Inside a welded sheet-steel cabinet, an upright in each corner carries the deck, from which two full liquid tanks hang. The floor's top and the deck's underside are 385.6 mm apart. Uprights are centred 335.8 mm to either side of the cabinet's middle, and 48 and 660 mm behind its front; the side sheet's inner face is 348.5 mm from the middle. Rails 25.4 mm square butt against the inner faces just under the deck and are welded on. Each upright takes at most 400 N. The cabinet is coated after welding and stands indoors. The maker needs 600 a year.

Load hardly matters here. A 25.4 mm square tube with 1.6 mm wall has 149 mm² of steel, so 400 N gives 2.7 MPa. The joints choose the section: the tube offers each rail a face of its own width to weld to, and its outer face lies on the side sheet, since 335.8 + 12.7 = 348.5 mm.

Mild steel S235 welds to the cabinet's sheet and takes the same coat. A folded angle would use less steel, but it must be cut and bent where the tube needs only a saw and one drilled hole.

The piece is sawn square to 385.6 mm, the full height between floor and deck, so the load goes through end faces. Floor and deck close both ends, and welding heats the air inside. One 4 mm hole at mid-length lets that gas out, so it doesn't blow through the last weld.

The part in CadQuery (millimetres):

```python
"""Post; its origin is the middle of its foot, on the floor's top, and its vented side, -x, faces the cabinet's middle, clear of the side sheet."""

import cadquery as cq

GA10 = 3.42
LEG_R = 2
WELD_VENT = 4
CAB_Z = 87
SEAM_Z = 476
FLOOR_Z = CAB_Z + GA10
TUBE, TUBE_WALL = 25.4, 1.6


def box_tube(side, wall, length):
    bore = (
        cq.Workplane("XY")
        .rect(side - 2 * wall, side - 2 * wall)
        .extrude(length)
        .edges("|Z")
        .fillet(LEG_R - wall)
    )
    return cq.Workplane("XY").rect(side, side).extrude(length).edges("|Z").fillet(LEG_R).cut(bore)


POST_L = SEAM_Z - FLOOR_Z


def frame_tube(length):
    vent = (
        cq.Workplane("YZ", origin=(-TUBE / 2, 0, length / 2))
        .circle(WELD_VENT / 2)
        .extrude(TUBE_WALL)
    )
    return box_tube(TUBE, TUBE_WALL, length).cut(vent)  # lets the gas out in welding


result = frame_tube(POST_L)
```
